- A panel filter lies against the back of a perforated steel panel. This part seats and guides one short end of it, so that no air slips past.
- Datum: the panel's back, and the filter's end edge.
- Filter: 860 x 325 x 15 mm, with a closed rim 15 mm wide.
- Its foam gasket is 10 mm wide and starts 1 mm in from the edge. It is 3 mm thick and gets squeezed to 2. Its seat must lie 1 mm above the panel's back, level with the seats along the long sides.
- Those seats reach 13 mm under the filter from each long side, which leaves 299 mm between them.
- Clamps on the long sides hold the filter down; none is needed here.
- The rail is welded to the panel's back.
- The filter is changed by hand, without tools.
- Chamber air at 5 to 35 °C, 30 Pa across the filter.
- 1200 pieces a year.

One strip of 1 mm stainless 304, laser-cut and folded twice to a Z, gives both the seat and the guide.

- **Foot:** it lies on the panel and reaches 13 mm under the filter. That carries the whole gasket, which ends at 11 mm, and stays clear of the filter's open area, which starts at 15. Its own thickness brings the seat to the required 1 mm.
- **Web:** it stands 0.4 mm off the filter's end, so the filter drops in by hand but can't wander off its seat.
- **Height:** 18 mm, the sum of seat, squeezed gasket and filter (1 + 2 + 15), so the rail ends level with the filter's back.
- **Upper flange:** turned outward, away from the filter. It stiffens the web's free edge against knocks when a filter is put in.
- **Length:** 298 mm, which leaves 0.5 mm to the seat at each side. The gasket spans these gaps but doesn't fill them: under it, a slot 0.5 mm wide and 1 mm deep at each end of the rail would let a little air past the filter. Both slots are therefore filled with silicone sealant, flush with the seat, once the rail is welded on; the model shows the rail alone and still lacks this sealant.
- **Edges:** left sharp from the laser, they can cut a hand that changes the filter. All edges of the strip are therefore broken by 0.2 mm before it is folded.

CAD program (CadQuery, mm):

```python
"""Prefilter end rail."""

import cadquery as cq

T = 1
PREFILTER_H = 325
PREFILTER_T = 15
PREFILTER_GAP = 2
RAIL_H, RAIL_FOOT, RAIL_PLAY = PREFILTER_T + PREFILTER_GAP, 13, 0.4
EDGE_BREAK = 0.2  # on all cut edges, before folding

long = PREFILTER_H - 2 * RAIL_FOOT - 1  # sealant fills the 0.5 left at each end

# Section of a folded sheet, with inside radius T and outside radius 2 * T
result = (
    cq.Workplane("YZ")
    .moveTo(-RAIL_FOOT, 0)
    .lineTo(RAIL_PLAY - T, 0)
    .tangentArcPoint((2 * T, 2 * T))
    .lineTo(RAIL_PLAY + T, RAIL_H - T)
    .tangentArcPoint((T, T))
    .lineTo(24, RAIL_H)
    .lineTo(24, RAIL_H + T)
    .lineTo(RAIL_PLAY + 2 * T, RAIL_H + T)
    .tangentArcPoint((-2 * T, -2 * T))
    .lineTo(RAIL_PLAY, 2 * T)
    .tangentArcPoint((-T, -T))
    .lineTo(-RAIL_FOOT, T)
    .close()
    .extrude(long / 2, both=True)
    .faces("|X or <Y or >Y")
    .edges()
    .chamfer(EDGE_BREAK)
)
```
